Quick-release plate between a camera and a stabiliser; it must also fit users' tripod heads. Origin on the underside, above the receiver's middle; x right, y forward; mm.
- Dovetail: 50 wide, 60° flanks above a 0.8 land. The receiver is 46 long, its rails 5.6 high.
- For balance it slides 13 back and 30 forward, always fully held.
- It goes in from the front. A sprung pawl at y = −18, 5 wide and 2.2 high, reaches out to x = −18 and yields 2.5 toward the middle. It must click in and end the travel both ways.
- On top: a riser, 47 × 45, with M3 threads at x = ±11.5, centred at y = −36 or −54. A 1/4-20 screw passes its middle; head Ø14 × 3.5 below.
- A bracket at the front: M3 threads at x = ±10, y = 33.
- Load: 44 N, and 3.7 N m sideways.
- Settings must be repeatable.
- 20,000 yearly.

The dovetail is the same along the whole plate, so it is extruded in 6063, sawn, milled from below and anodised against wear. Only the marks need a second set-up before anodising: their flank faces up and outward, out of reach from below.

The length is 97 mm, from −60 to 37. At either end of the travel the plate still covers the receiver's 46 mm. It is 10 mm thick, which lifts the riser 4.4 mm clear of the rails.

A channel 32 mm wide and 6.5 deep saves weight and hides the screw heads. The 3.5 mm web above it only takes the screws' pull: the riser is wider than the channel and stands on the legs. A slot of 6.6 mm serves both riser places.

The left leg has a rebate 48 mm long, which is 43 of travel plus the pawl's 5, so its ends are the stops. A ramp of 27° at the rear end pushes the pawl aside on the way in. Marks every 4 mm on the left flank let a setting be found again.

The part in FreeCAD (millimetres):

```python
"""Camera plate."""

import math
import FreeCAD as App
import Part
from FreeCAD import Vector

sin, cos, tan = (lambda a, f=f: f(math.radians(a)) for f in (math.sin, math.cos, math.tan))
CLEAR = {2: 2.2, 2.5: 2.7, 3: 3.4, 4: 4.5, 6: 6.6}
PLATE_W, PLATE_NECK, PLATE_T, PLATE_LAND, PLATE_Y = 50, 44, 10, 0.8, (-60, 37)   # 50 mm video dovetail (501 pattern), flanks at 60 degrees
PLATE_CHANNEL, PLATE_WEB, PLATE_SLOT, PLATE_TRAVEL = 32, 3.5, (-54, 18), (-13, 30)
PLATE_TICKS, PLATE_TICK_DEEP = range(-36, 33, 4), 0.15
SAFETY_Y = -18
PAWL_W = 5
PAWL_H = 2.2
PAWL_BITE = 2
RISER_Y = -36
RISER_SCREW_X = 11.5
RISER_BACK = -54                        # the riser's second place, for a camera with a heavy lens
BRACKET_T = 8
BRACKET_SCREW_X = 10


def both_sides(half):
    """An outline from its half at u >= 0."""
    return [*half, *((-p[0], *p[1:]) for p in half[::-1] if p[0])]


def prism(points, way):
    """The outline through the points, drawn out along way."""
    return Part.Face(Part.makePolygon([*points, points[0]])).extrude(way)


FLANK_TOP = PLATE_LAND + (PLATE_W - PLATE_NECK) / 2 * tan(60)
PLATE_SECTION = both_sides([(PLATE_CHANNEL / 2, PLATE_T - PLATE_WEB), (PLATE_CHANNEL / 2, 0), (PLATE_W / 2, 0), (PLATE_W / 2, PLATE_LAND),
                            (PLATE_NECK / 2, FLANK_TOP), (PLATE_NECK / 2, PLATE_T)])
PLATE_BORES = [(s * x, y) for s in (1, -1)
               for x, y in ((RISER_SCREW_X, RISER_Y), (BRACKET_SCREW_X, PLATE_Y[1] - BRACKET_T / 2))]
SPARE_BORES = [(s * RISER_SCREW_X, RISER_BACK) for s in (1, -1)]
PAWL_TIP = -PLATE_CHANNEL / 2 - PAWL_BITE
SAFETY_REBATE = (PAWL_TIP - 1.6, 2 - PLATE_CHANNEL / 2, SAFETY_Y - PAWL_W / 2 - PLATE_TRAVEL[1], SAFETY_Y + PAWL_W / 2 - PLATE_TRAVEL[0], PAWL_H + 0.3)
SAFETY_RAMP = [(PAWL_TIP - 0.8, PLATE_Y[0]), (-PLATE_CHANNEL / 2, PLATE_Y[0] + 5.5)]
FLANK_OUT = Vector(-sin(60), 0, cos(60))
FLANK_DOWN = Vector(-cos(60), 0, -sin(60))  # runs down the left flank
tick_length = lambda y: 3 if y % 12 == 0 else 1.8

plate = prism([Vector(x, PLATE_Y[0], z) for x, z in PLATE_SECTION], Vector(0, PLATE_Y[1] - PLATE_Y[0], 0))

# Slot
r = CLEAR[6] / 2
s0, s1 = PLATE_SLOT
slot = Part.Wire([
    Part.LineSegment(Vector(r, s0, 0), Vector(r, s1, 0)).toShape(),
    Part.Arc(Vector(r, s1, 0), Vector(0, s1 + r, 0), Vector(-r, s1, 0)).toShape(),
    Part.LineSegment(Vector(-r, s1, 0), Vector(-r, s0, 0)).toShape(),
    Part.Arc(Vector(-r, s0, 0), Vector(0, s0 - r, 0), Vector(r, s0, 0)).toShape(),
])
plate = plate.cut(Part.Face(slot).extrude(Vector(0, 0, PLATE_T)))

# Safety rebate and ramp
x0, x1, y0, y1, deep = SAFETY_REBATE
rebate = Part.makeBox(x1 - x0, y1 - y0, deep, Vector(x0, y0, 0))
rebate = rebate.makeFillet(1.5, [e for e in rebate.Edges if e.BoundBox.ZLength > deep / 2])
ramp = prism([Vector(x, y, 0) for x, y in [*SAFETY_RAMP, (-PLATE_CHANNEL / 2, PLATE_Y[0])]], Vector(0, 0, deep))
plate = plate.cut(rebate).cut(ramp)

# Ticks
ticks = []
for y in PLATE_TICKS:
    start = Vector(-PLATE_NECK / 2, y, FLANK_TOP) - FLANK_DOWN * 0.1
    vee = [start - FLANK_OUT * PLATE_TICK_DEEP,
           start + FLANK_OUT * PLATE_TICK_DEEP + Vector(0, 2 * PLATE_TICK_DEEP, 0),
           start + FLANK_OUT * PLATE_TICK_DEEP - Vector(0, 2 * PLATE_TICK_DEEP, 0)]
    ticks.append(prism(vee, FLANK_DOWN * (tick_length(y) + 0.1)))
plate = plate.cut(ticks)

# Screw holes
plate = plate.cut([Part.makeCylinder(CLEAR[3] / 2, PLATE_WEB + 0.8, Vector(x, y, PLATE_T - PLATE_WEB - 0.3))
                   for x, y in PLATE_BORES + SPARE_BORES])

result = plate.removeSplitter()
Part.show(result)
```
